A plastic cable chain, 81 mm wide and 35 mm high, lies on a hall floor and feeds a travelling machine. From its fixed end the lower run extends in a straight line, and its fold travels out to 7.07 m from that end. The upper run comes back sliding on top of the lower one. Design the guide that keeps both runs in line on the concrete. It is laid as two equal lengths end to end, so 24 are needed a year. The floor is wet, with acid fumes, and people step over the chain.

Both runs need a side wall, and the lower one a smooth bed, so a channel with its legs up does the whole job. At 95.25 mm wide with 5 mm walls it is 85.25 mm inside, which leaves the chain about 4 mm of play in all.

The legs are 63.5 mm high. The lower run's top lies at 5 + 35 = 40 mm, so the walls still hold the bottom 23 mm of the upper run as it slides back.

Each length is 3775 mm. Two make 7.55 m, almost half a metre past the furthest point of the fold. The channel is S235, sawn to length and painted. Three 9 mm holes on its centre line, one near each end and one in the middle, take M8 floor anchors. The chain lies over their heads, and its crossbars are flush with its side bands underneath, so even a low head lifts it off the bed, a plain hexagon head by 5.3 mm. So the holes have a countersink from the inside, 90 degrees and 18 mm across, which goes 4.5 mm deep into the 5 mm back, for countersunk anchors that sit flush.

CAD program (CadQuery, mm):

```python
"""Chain guide."""

import cadquery as cq

THICK = 5
CLEAR = {3: 3.4, 4: 4.5, 5: 5.5, 6: 6.6, 8: 9, 10: 11, 12: 13.5, 16: 17.5, 20: 22}  # ISO 273 medium
GUIDE_W = 95.25
GUIDE_H = 63.5
GUIDE_L = 3775
COUNTERSINK_D = 18  # for an M8 countersunk head


def channel(width, height, wall, length):
    """Its back lies on y = 0, its legs point to +y."""
    return (
        cq.Workplane("XY")
        .polyline([
            (-width / 2, 0),
            (width / 2, 0),
            (width / 2, height),
            (width / 2 - wall, height),
            (width / 2 - wall, wall),
            (-width / 2 + wall, wall),
            (-width / 2 + wall, height),
            (-width / 2, height),
        ])
        .close()
        .extrude(length)
    )


width = GUIDE_W
height = GUIDE_H
length = GUIDE_L

guide = (
    channel(width, height, THICK, length)
    .copyWorkplane(cq.Workplane("ZX", origin=(0, THICK, 0)))
    .pushPoints([(z, 0) for z in (length / 20, length / 2, length * 19 / 20)])
    .cskHole(CLEAR[8], COUNTERSINK_D, 90)  # floor anchors, flush with the bed under the chain
)

result = guide
```
